- Carries a small camera pod beside a robot's tool and leads its cables into the arm.
- Datum: camera axis as z, looking toward +z; the camera's back is at z = 0. The tool axis lies toward −x.
- Arm side: a flat pocket at x = −29, 23.2 mm along z and 26.2 mm along y, centred on z = −11.5, with corners of 10.1 mm at the back and 2.6 mm at the front. It has two M3 threads at y = ±8.5 and an 8 mm cable hole between them.
- Camera: body 20 × 22 mm, two M2 threads at (6, −6) and (−6, 6), lead at (6, 6.5) needing 8 mm.
- Two posts with M2.5 studs reach 3.2 mm below z = 0 at (14.5, 6.5) and (−14.5, −6.5). A third post, stud 3.5 mm, points backward from the camera axis and starts at z = −4.
- Load: pod under 0.2 kg, plus 20 N from a thumb.
- 1,000 a year.

The cables and screws must cross from the arm to the pod, and the camera needs a flat seat square to that crossing. One L-shaped piece does both, milled from 6061-T6, so no joint between them can shift the camera.

The block fills the arm's pocket with 0.1 mm of play a side, which keeps the pod from turning on its two screws. It is 15 mm long; the 8 mm cable bore and two 3.4 mm screw holes run through it, with 2.8 mm of metal between them. Its rear corners are rounded to 10 mm and its front ones to 2.5 mm.

Beyond the block only a 4 mm plate remains, ending at x = 18. That is enough thread for the M2.5 studs, and it leaves the space behind free for cables and the rear post. The camera is screwed on from behind through two 2.4 mm holes, and its lead drops through an 8 mm hole beside them.

The model, in OpenSCAD:

```openscad
// Camera bracket.

$fn = 96;

eps = 0.01;

PITCH = 0.45;        // M2.5
CLEARANCE_M2 = 2.4;
CLEARANCE_M3 = 3.4;
POD_OFFSET = 61;
NECK_WIDTH = 26;
NECK_LENGTH = 23;
NECK_FLOOR = 32;
NECK_TOP = 47;
NECK_BORE = 8;
NECK_SCREW_Y = 8.5;
NECK_TAIL_R = 10;
NECK_NOSE_R = 2.5;
BULKHEAD_THICK = 4;
BULKHEAD_TOP = 18;
POD_POSTS = [[14.5, 6.5], [-14.5, -6.5]];
CAMERA_SCREWS = [[6, -6], [-6, 6]];
CAMERA_LEAD = [6, 6.5];
CAMERA_LEAD_D = 8;

NECK_SCREWS = [[0, NECK_SCREW_Y], [0, -NECK_SCREW_Y]];
height = NECK_TOP - NECK_FLOOR;

module on_face(points) {
    for (p = points) translate(p) children();
}

// A blind thread below z = 0, with the drill's run-out and point.
module tapped_hole(d, depth) {
    r = (d - PITCH) / 2;
    drilled = depth + 2 * PITCH;
    rotate_extrude()
        polygon([
            [0, eps], [0, -drilled - 0.6 * r], [r, -drilled],
            [r, -depth], [d / 2, -depth], [d / 2, eps]
        ]);
}

module plain_hole(d, depth, above = 0) {
    translate([0, 0, -depth - eps])
        cylinder(d = d, h = depth + above + 2 * eps);
}

module neck() {
    translate([NECK_FLOOR - POD_OFFSET, 0, -NECK_LENGTH / 2])
        rotate([0, 90, 0])
            children();
}

// The camera bracket's footprint: round toward the wrist, nearly square toward the work.
module neck_outline() {
    hull()
        for (side = [-1, 1]) {
            translate([NECK_LENGTH / 2 - NECK_TAIL_R, side * (NECK_WIDTH / 2 - NECK_TAIL_R)])
                circle(NECK_TAIL_R);
            translate([-NECK_LENGTH / 2 + NECK_NOSE_R, side * (NECK_WIDTH / 2 - NECK_NOSE_R)])
                circle(NECK_NOSE_R);
        }
}

difference() {
    neck()
        linear_extrude(POD_OFFSET - NECK_FLOOR + BULKHEAD_TOP)
            neck_outline();

    translate([NECK_TOP - POD_OFFSET, -POD_OFFSET / 2, -BULKHEAD_THICK - NECK_LENGTH])
        cube([POD_OFFSET, POD_OFFSET, NECK_LENGTH]);

    neck() {
        plain_hole(NECK_BORE, 0, height);
        on_face(NECK_SCREWS) plain_hole(CLEARANCE_M3, 0, height);
    }

    on_face(concat(POD_POSTS, [[0, 0]])) tapped_hole(2.5, 6.5);
    on_face(CAMERA_SCREWS) plain_hole(CLEARANCE_M2, BULKHEAD_THICK);
    on_face([CAMERA_LEAD]) plain_hole(CAMERA_LEAD_D, BULKHEAD_THICK);
}
```
